A small gear must be driven by a motor shaft that is thicker than the gear's root. This part joins the two. Datum: the motor's mounting face.

- Shaft: plain, round, 14 h6, from a shoulder at 4 mm to its end at 30. No key or flat may be added.
- Gear: a shank 12.03 mm across and 7.5 long, pressed in; its teeth start at 38.5.
- Room: 44 mm across up to 18 mm, then 28 mm.
- Torque 1.9 N m at peak, both ways, without slip or play.
- Side load 245 N at 43 mm, from a fixed direction while the shaft turns.
- Speed up to 4,500 rpm, so it must be balanced.
- The gear must run true to the shaft, and the joint must come apart without damage to the shaft.
- Make 50,000 a year.

With no key allowed and a joint that must open again, the hub grips by friction. A collar 34 mm across and 11 long has a 1.5 mm slit closed by an M5 screw, 10.5 mm from the axis. At 5 kN it holds about 0.12 × 5,000 × 0.014 = 8.4 N m, over four times the peak.

A 2 mm cross slit, half way through, frees the jaws from the sleeve. The half ring left there sees 245 × 28 mm / 283 mm³ = 24 MPa, reversed each turn. Quenched and tempered 42CrMo4 bears that easily.

The hub is turned from bar. The 14 mm and 12 mm bores are then ground in one chucking, so gear and shaft share an axis. The larger bore ends at 30.5, just past the shaft. Three holes, 5.5 mm across and 9 deep, lighten the side opposite the slit and screw to restore balance.

The model, in build123d:

```python
"""Clamp hub."""

import math
from build123d import *

HUB_REAR = 4
CLAMP_D, CLAMP_END = 34, 15
CROSS_SLIT_W = 2
SLIT_W = 1.5
SLEEVE_D, SLEEVE_END = 25, 31
NOSE_D, NOSE_END = 23.5, 38.5
HUB_EDGE = 0.3
HUB_BORE, HUB_BORE_END = 14, 30.5  # H7
CLAMP_SCREW_X, CLAMP_SCREW_Z, CLAMP_SEAT = 10.5, 9.6, 7.3
CLAMP_POCKET_W = 9.6
M5_CLEAR = 5.3
BALANCE_R, BALANCE_D, BALANCE_DEPTH = 12, 5.5, 9  # three holes in the rear face offset slits, pocket and screw
BALANCE_ANGLE, BALANCE_PITCH = 170, 35
PINION_SEAT_D = 12
UP = (Align.CENTER, Align.CENTER, Align.MIN)


def level(z):
    return Plane.XY.offset(z)


def polar(r, degrees):
    return r * math.cos(math.radians(degrees)), r * math.sin(math.radians(degrees))


BALANCE_HOLES = [polar(BALANCE_R, BALANCE_ANGLE + k * BALANCE_PITCH) for k in (-1, 0, 1)]


def turned(points):
    """Half section (radius, z), to be revolved about Z."""
    with BuildSketch(Plane.XZ) as half:
        Polygon(*points, align=None)
    return half.sketch


def hub_outline():
    """(radius, z) of the clamp hub's outside, from its rear face to its nose."""
    e = HUB_EDGE
    return [(CLAMP_D / 2 - e, HUB_REAR), (CLAMP_D / 2, HUB_REAR + e), (CLAMP_D / 2, CLAMP_END - e), (CLAMP_D / 2 - e, CLAMP_END),
            (SLEEVE_D / 2, CLAMP_END), (SLEEVE_D / 2, SLEEVE_END - e), (SLEEVE_D / 2 - e, SLEEVE_END), (NOSE_D / 2, SLEEVE_END),
            (NOSE_D / 2, NOSE_END - e), (NOSE_D / 2 - e, NOSE_END)]


bore, seat, e = HUB_BORE / 2, PINION_SEAT_D / 2, HUB_EDGE
with BuildPart() as hub:
    revolve(turned([*hub_outline(), (seat + e, NOSE_END), (seat, NOSE_END - e), (seat, HUB_BORE_END), (bore, HUB_BORE_END),
                    (bore, HUB_REAR + e / 2), (bore + e / 2, HUB_REAR)]), Axis.Z)
    with Locations(level(CLAMP_END)):  # the cross slit frees the collar's two jaws from the sleeve
        Box(CLAMP_D, CLAMP_D, CROSS_SLIT_W, align=(Align.MIN, Align.CENTER, Align.MIN), mode=Mode.SUBTRACT)
        Box(CLAMP_D, SLIT_W, CLAMP_END, align=(Align.MIN, Align.CENTER, Align.MAX), mode=Mode.SUBTRACT)
    with Locations(Plane.XZ), Locations((CLAMP_SCREW_X, CLAMP_SCREW_Z)):
        Cylinder(5 / 2, CLAMP_D, mode=Mode.SUBTRACT)  # M5
        Cylinder(M5_CLEAR / 2, CLAMP_D, align=UP, mode=Mode.SUBTRACT)
    with BuildSketch(Plane.XZ.offset(CLAMP_SEAT)):  # pocket for the screw's head, open outward
        SlotCenterPoint((CLAMP_D / 2, CLAMP_SCREW_Z), (CLAMP_SCREW_X, CLAMP_SCREW_Z), CLAMP_POCKET_W)
    extrude(amount=CLAMP_D / 2, mode=Mode.SUBTRACT)
    with Locations(level(HUB_REAR)), Locations(BALANCE_HOLES):
        Cylinder(BALANCE_D / 2, BALANCE_DEPTH, align=UP, mode=Mode.SUBTRACT)

result = hub.part
```
